- Carries the power electronics of a mobile robot, so that they can be fitted on the bench and dropped in as one unit.
- Datum: the robot's centre line and the middle of the circuit board, y toward the front.
- Rests on four chassis pads with M5 threads at x ±128, y 60 and −57. Chassis ribs lie only 2 mm below the pads' tops.
- M3 points: board at x −31, 42 and 115, y ±60; safety controller at x 140 and 180, y 37 and −59.
- M4 points: converter x 160, y 33 and −55; charge diode x −172, y 7 and −57; contactors x −128 and −72, y 18 and −38; cable ties x −20 and 92, y 73.
- Room: x ±195 between caster pillars; another unit begins at y −71. In front stand the lift's bearing blocks, at x ±184 to ±204 from y 52 forward, and its cranks and tie rods swing at x ±142 to ±182 from y 64 forward.
- Under 2 kg in all, with driving shocks. 2,000 a year.

With 2 mm between the pads' level and the ribs there is no room for nuts or screw ends under the tray. So every unit is screwed into the tray itself, and its thickness follows from the threads. Five millimetres give an M4 seven turns and an M3 ten, in ten holes of each size, all tapped right through.

At that thickness a flat plate carries less than 2 kg without folds. It is cut from 5052 sheet, which is light and spreads the converter's heat. The only other work is tapping.

The outline is 380 mm wide, which leaves 5 mm to the room's limit on each side. It narrows to 274 mm along the front edge, where only the pads' screws, the board's front row and the cable ties need metal. There it passes between the lift's cranks with 5 mm on each side, and its shoulders end 5 mm behind the bearing blocks. At the rear it ends at y −67, 4 mm short of the next unit. Four plain 5.5 mm holes take the M5 screws into the pads.

The part in FreeCAD (millimetres):

```python
"""Power tray, its underside at z = 0.

x is measured from the robot's centre line, as in the brief. y = 0 lies 385 mm ahead of the middle of the circuit board: add 385 to get the brief's y.
"""

import FreeCAD as App
import Part
from FreeCAD import Vector
from math import cos, radians, sin


def polar(radius, angle):
    return radius * cos(radians(angle)), radius * sin(radians(angle))


def shifted(points, origin, angle=0):
    c, s = polar(1, angle)
    return [(origin[0] + x * c - y * s, origin[1] + x * s + y * c) for x, y in points]


TRAY_T = 5
POWER_TRAY_SCREWS = [(x, y) for x in (-128, 128) for y in (-325, -442)]
POWER_BOARD_AT = (42, -385)
POWER_BOARD_HOLES = [(x, y) for x in (-73, 0, 73) for y in (-60, 60)]
CONVERTER_AT = (160, -396)
CONVERTER_EARS = [(0, -44), (0, 44)]
SAFETY_EARS = [(x, y) for x in (-20, 20) for y in (-48, 48)]
CONTACTORS_AT = [(-128, -395), (-72, -395)]
CONTACTOR_EARS = [(0, -28), (0, 28)]
DIODE_AT = (-172, -410)
FUSE_EARS = [(0, -32), (0, 32)]
TIE_SCREW = (-10, 0)
TRAY_TIES = [((-10, -312), 0), ((82, -312), 180)]


def outline(corners):
    """A polygon with square corners; the third number rounds that corner."""
    arcs = []
    for i, (x, y, radius) in enumerate(corners):
        corner = Vector(x, y, 0)
        before = Vector(*corners[i - 1][:2], 0)
        after = Vector(*corners[(i + 1) % len(corners)][:2], 0)
        u = (before - corner).normalize()
        v = (after - corner).normalize()
        centre = corner + (u + v) * radius
        middle = centre - (u + v).normalize() * radius
        arcs.append((corner + u * radius, middle, corner + v * radius))
    edges = []
    for i, (start, middle, end) in enumerate(arcs):
        edges.append(Part.Arc(start, middle, end).toShape())
        edges.append(Part.LineSegment(end, arcs[(i + 1) % len(arcs)][0]).toShape())
    return Part.Face(Part.Wire(edges))


def holes(d, points):
    """Cutters for holes right through the tray."""
    return [Part.makeCylinder(d / 2, TRAY_T + 2, Vector(x, y, -1)) for x, y in points]


POWER_UNIT_SCREWS = [*shifted(CONVERTER_EARS, CONVERTER_AT), *shifted(FUSE_EARS, DIODE_AT), *[p for at in CONTACTORS_AT for p in shifted(CONTACTOR_EARS, at)]]
POWER_POSTS, SAFETY_POSTS = shifted(POWER_BOARD_HOLES, POWER_BOARD_AT), shifted(SAFETY_EARS, CONVERTER_AT)
TIE_SCREWS = [p for at, angle in TRAY_TIES for p in shifted([TIE_SCREW], at, angle)]
POWER_TRAY_HOLES = holes(3, POWER_POSTS + SAFETY_POSTS) + holes(4, POWER_UNIT_SCREWS + TIE_SCREWS)

right = [(190, -452, 8), (190, -338, 6), (137, -338, 4), (137, -304, 8)]
tray = outline(right + [(-x, y, r) for x, y, r in right[::-1]]).extrude(Vector(0, 0, TRAY_T))
tray = tray.cut(holes(5.5, POWER_TRAY_SCREWS) + POWER_TRAY_HOLES)

result = tray
Part.show(result)
```
